This part ties the two side guards of a model tank's hull together and carries the latch for its upper hull. Measured from the centreline (left negative), it bears up against pads from 66 to 78 mm each side, where M2.5 screws come down at ±73 mm with no room to hold a nut. Hooks at ±45 mm each need an opening 10 mm along the hull and 7 mm across, and each may pull up with 25 N. A 2 mm latch plate slides below on two guides held by M2 screws at ±29.5 mm; its own 5.6 mm screw head stands up through the brace and travels from 0 to -4 mm. A 4 mm spring lies 10.5 mm behind the axis, from -11 to +11 mm, and needs its fixed end at the right. The part enters sideways through a wall window 26.4 mm wide and 7.8 mm high, with 1.6 mm screw heads already on top. Outside the hull's walls the track runs about 6 mm below the pads, from 68.5 mm outward. Use is dry; 3,000 are needed a year.

The hooks bend the brace upward: 25 N x 21 mm from pad to hook is 525 N mm. A flat strip 21 mm wide and 1.2 mm thick, less the 10 mm hook opening, would reach 199 MPa, and DC01 can yield from 140 MPa. I therefore bend both edges down into a channel 21 mm wide and 5.6 mm high. Even where only one flange is left, the stress is about 55 MPa.

The rear flange is notched from -20.5 to +17 mm for the spring, and an ear with a 2 mm hole takes the spring's fixed hook. The flanges end at ±66 mm, because further out, at 5.6 mm high, they would all but touch the track. Only the flat ends reach under the pads. Holes of 4.2 mm there take clinch nuts, which need no holding.

Laser cutting and bending suit 3,000 a year without a press tool. Zinc plating protects the steel.

The part in CadQuery (millimetres):

```python
"""Cross brace."""

import math

import cadquery as cq

TUB_Y = 66
SHEET_T, BEND_R = 1.2, 1.2
BRACE_W = 21
BRACE_H = 5.6
BRACE_Y = 78
BRACE_SCREW_Y = 73
BRACE_SLOT = (45, 10, 7)
LATCH_SCREW_Y = 29.5
BRACE_NOTCH = (-20.5, 17)
CLINCH = (6.3, 1.5, 4.2, 0.9)
LATCH_TRAVEL = 4
SPRING_X = 10.5
SPRING = (0.5, 4, 22)
SPRING_EAR = (4.5, 2)


def spring_ear(end):
    """The ear that takes one hook of the latch spring: the brace's at +y, the latch plate's at -y."""
    wide, eye = SPRING_EAR
    y = end * (SPRING[2] + wide) / 2
    return (
        cq.Workplane("XY")
        .center(SPRING_X - wide / 4, y)
        .rect(1.5 * wide, wide)
        .extrude(-SHEET_T)
        .moveTo(wide / 4, 0)
        .circle(eye / 2)
        .cutBlind(-SHEET_T)
    )


def brace_web():
    """The brace's top, without the holes of its clinch nuts."""
    return (
        cq.Workplane("XY")
        .rect(BRACE_W - 2 * (SHEET_T + BEND_R), 2 * BRACE_Y)
        .extrude(-SHEET_T)
        .union(spring_ear(1))
        .pushPoints([(0, -LATCH_SCREW_Y), (0, LATCH_SCREW_Y)])
        .circle(1.2)
        .cutBlind(-SHEET_T)
        .pushPoints([(0, -BRACE_SLOT[0]), (0, BRACE_SLOT[0])])
        .rect(*BRACE_SLOT[1:])
        .cutBlind(-SHEET_T)
        .pushPoints([(0, -LATCH_TRAVEL / 2)])  # the head of the rod's screw slides in it
        .slot2D(LATCH_TRAVEL + 6.4, 6.4, 90)
        .cutBlind(-SHEET_T)
    )


def brace_flange(way, start, end):
    """A flange with its bend, from start to end along y; way: the side it hangs from."""
    knee = SHEET_T + BEND_R
    side = BRACE_W / 2
    bend_x = side - knee
    diag = math.sqrt(0.5)
    return (
        cq.Workplane("XZ", origin=(0, end, 0))
        .moveTo(way * bend_x, 0)
        .threePointArc((way * (bend_x + knee * diag), -knee + knee * diag), (way * side, -knee))
        .lineTo(way * side, -BRACE_H)
        .lineTo(way * (side - SHEET_T), -BRACE_H)
        .lineTo(way * (side - SHEET_T), -knee)
        .threePointArc((way * (bend_x + BEND_R * diag), -knee + BEND_R * diag), (way * bend_x, -SHEET_T))
        .close()
        .extrude(end - start)
    )


BRACE_FLANGES = ((-1, -TUB_Y, TUB_Y), (1, -TUB_Y, BRACE_NOTCH[0]), (1, BRACE_NOTCH[1], TUB_Y))  # the rear one is notched for the spring

brace = brace_web()  # origin: the middle of its top
for way, start, end in BRACE_FLANGES:
    brace = brace.union(brace_flange(way, start, end))

clinch_holes = (
    cq.Workplane("XY")
    .pushPoints([(0, -BRACE_SCREW_Y), (0, BRACE_SCREW_Y)])
    .circle(CLINCH[2] / 2)
    .extrude(-SHEET_T)
)

result = brace.cut(clinch_holes)
```
